- Retains the hand knob of a tightening dial on a leg brace, and stays still while the knob turns.
- Datum: the top of the fixed post, 12 across, with an M4 threaded insert on its axis.
- The knob turns on the post with a 12.5 bore. Its hub's upper face lies 0.3 below the post's top, in a recess 24.6 across.
- A coloured ring on the knob surrounds the cap, with the same 24.6 opening; its top is 2.9 above the datum.
- A disc, 22 across and 0.5 thick, is stuck on top and hides the screw.
- Someone may pull on the knob with 100 N.
- The cap should finish about level with the ring.
- 150 a year.

The cap clamps on the post, not on the knob: the post stands 0.3 above the knob's hub, so a tight screw doesn't brake the dial.

At 24 across it leaves 0.3 all round in the recess and overlaps the hub by nearly 6 mm. A 100 N pull spreads over some 330 mm², about 0.3 MPa, but it also bends the cap up round the screw's head. Even with the whole pull at the rim, each half takes 50 N at a lever of 7.6 mm, or 380 N mm. On the 15 x 3 section beside the countersink that is some 17 MPa, and sintered PA12 bears about 45, so strength decides nothing. I sinter it from PA12 with the rest of the dial rather than turn it from bar.

It is 3 thick, which brings it within 0.1 of the ring's top. The upper edge is bevelled from 24 down to 22, the size of the disc that covers it. An M4 countersink puts the screw's head level with the face, so the disc lies flat. The hole below the head is 4.5, which lets the cap centre itself on the screw's cone.

The part in build123d (millimetres):

```python
"""Dial cap."""

from itertools import pairwise
from math import acos, asin, atan2, cos, dist, sin, tau
from build123d import *

DIAL_CAP_D = 24
UP = (Align.CENTER, Align.CENTER, Align.MIN)
Z = Vector(0, 0, 1)


def belt(wheels, shift=0.0, closed=False):
    """Straights and arcs round wheels (x, y, r), moved to the right by shift. r > 0 turns left, r < 0 right, 0 is a corner or an end."""
    wheels = [*wheels, wheels[0]] if closed else wheels
    ways = [atan2(b[1] - a[1], b[0] - a[0]) - asin((b[2] - a[2]) / dist(a[:2], b[:2])) for a, b in pairwise(wheels)]
    rim = lambda w, way: (w[0] + (w[2] + shift) * sin(way), w[1] - (w[2] + shift) * cos(way))
    edges = []
    for k, (a, b) in enumerate(pairwise(wheels)):
        edges.append(Edge.make_line(rim(a, ways[k]), rim(b, ways[k])))
        if b[2] and (closed or k + 1 < len(ways)):
            turn = (ways[(k + 1) % len(ways)] - ways[k]) % tau - tau * (b[2] < 0)
            edges.append(Edge.make_three_point_arc(*(rim(b, ways[k] + turn * f) for f in (0, 0.5, 1))))
    return edges


def filled(edges):
    face = Face(Wire(edges))
    return face if face.normal_at().Z > 0 else -face


def round_wheels(wheels, shift=0.0):
    return filled(belt(wheels, shift, closed=True))


def corner_wheel(before, point, after):
    """The wheel that rounds the corner (x, y, radius)."""
    if len(point) < 3:
        return *point, 0
    a, b = ((Vector(*p[:2]) - Vector(*point[:2])).normalized() for p in (before, after))
    centre = Vector(*point[:2]) + (a + b).normalized() * point[2] / sin(acos(a.dot(b)) / 2)
    return centre.X, centre.Y, point[2] * (1 if b.cross(a).Z > 0 else -1)


def outline(points, shift=0.0):
    """A face through corners (x, y) or (x, y, radius), counter-clockwise."""
    return round_wheels([corner_wheel(points[k - 1], p, points[(k + 1) % len(points)]) for k, p in enumerate(points)], shift)


def boss(at, along, d, length, mode=Mode.ADD):
    with Locations(Plane(at, z_dir=along)):
        Cylinder(d / 2, length, align=UP, mode=mode)


def hole(at, along, d, depth):
    boss(at, along, d, depth, Mode.SUBTRACT)


def countersink(at, along, screw, depth):
    """For an ISO 10642 head, with its clearance hole."""
    hole(at, along, screw * 1.1 + 0.1, depth)
    with Locations(Plane(at, z_dir=along)):
        Cone(1.12 * screw, 0, 1.12 * screw, align=UP, mode=Mode.SUBTRACT)


def turned(profile, mode=Mode.ADD):
    """Revolves (diameter, z) points about Z."""
    revolve(Plane.XZ * outline([(d / 2, z) for d, z in profile]), Axis.Z, mode=mode)


with BuildPart() as cap:
    turned([(0, 0), (DIAL_CAP_D, 0), (DIAL_CAP_D, 2.2), (DIAL_CAP_D - 2, 3), (0, 3)])
    countersink((0, 0, 3), -Z, 4, 3)

result = cap.part
```
